A motor high in a robot's shin moves the foot through a rod with a ball joint at each end. Design the rod between the joints.

Needs:
- Ball centres 256 mm apart.
- Bought M5 rod ends with female threads: 27 mm from ball centre to the end of the shank, threaded 12 mm deep. Thread lock holds them on the rod.
- Up to 1.1 kN in pull and in push, changing over at every step.
- It runs in the open behind the shin, in dust and damp air, without upkeep.
- Slim, because shin and cables pass close by: no more than 9 mm across, like the rod ends.
- 100 a year.

Push decides the diameter, since a slender rod buckles long before it is crushed. Over 256 mm between balls, a 6 mm steel rod buckles at π² x 193,000 x 63.6 / 256² = 1.85 kN, a margin of 1.7. At 5 mm the limit would be 0.9 kN, and 6 mm aluminium would manage only 0.7 kN, so both fail.

I use ground 303 stainless bar: it machines freely, needs no coating, and its outside stays as bought. The body is 202 mm long, which is 256 mm less the two shanks.

A 10 mm spigot at each end carries the M5 thread. A 2 mm relief, 3.8 mm in diameter, lets the thread run out so the rod's shoulder can meet the shank. It is the weakest section, at 1.1 kN / 11.3 mm² = 97 MPa. Both its corners have a 0.4 mm radius, because the load reverses at every step: with only the 0.1 mm radius that a sharp tool leaves, the stress would peak at about 2.8 x 97 = 272 MPa, over the 240 MPa or so that 303 endures. The larger radius brings the peak down to about 1.9 x 97 = 184 MPa. Where it meets the shoulder it is 4.6 mm across, which the countersunk mouth of an M5 thread clears.

The part in CadQuery (millimetres):

```python
"""Long push rod."""

import cadquery as cq

SHIN = 360
ANKLE_DRIVES = (104, 179)  # how far the two ankle motor modules lie below the knee; this rod is for the upper one
ROD_D = 6
ROD_THREAD = 10
ROD_END_L = 27
RELIEF_R = 0.4  # in both corners of each relief, against fatigue


def rod_profile(drop):
    """A push rod for the module so far below the knee, with an M5 thread and a relief at each end."""
    length = SHIN - drop - 2 * ROD_END_L
    end = [(0, -ROD_THREAD), (2.5, -ROD_THREAD), (2.5, -2), (1.9, -2), (1.9, 0), (ROD_D / 2, 0)]
    return end + [(r, length - z) for r, z in reversed(end)]


result = (
    cq.Workplane("XZ")
    .polyline(rod_profile(ANKLE_DRIVES[0]))
    .close()
    .revolve(360, (0, 0, 0), (0, 1, 0))
    .edges("%CIRCLE")
    .edges(cq.selectors.RadiusNthSelector(0))
    .fillet(RELIEF_R)
    .faces("<Z or >Z")
    .edges()
    .chamfer(0.6)
)
```
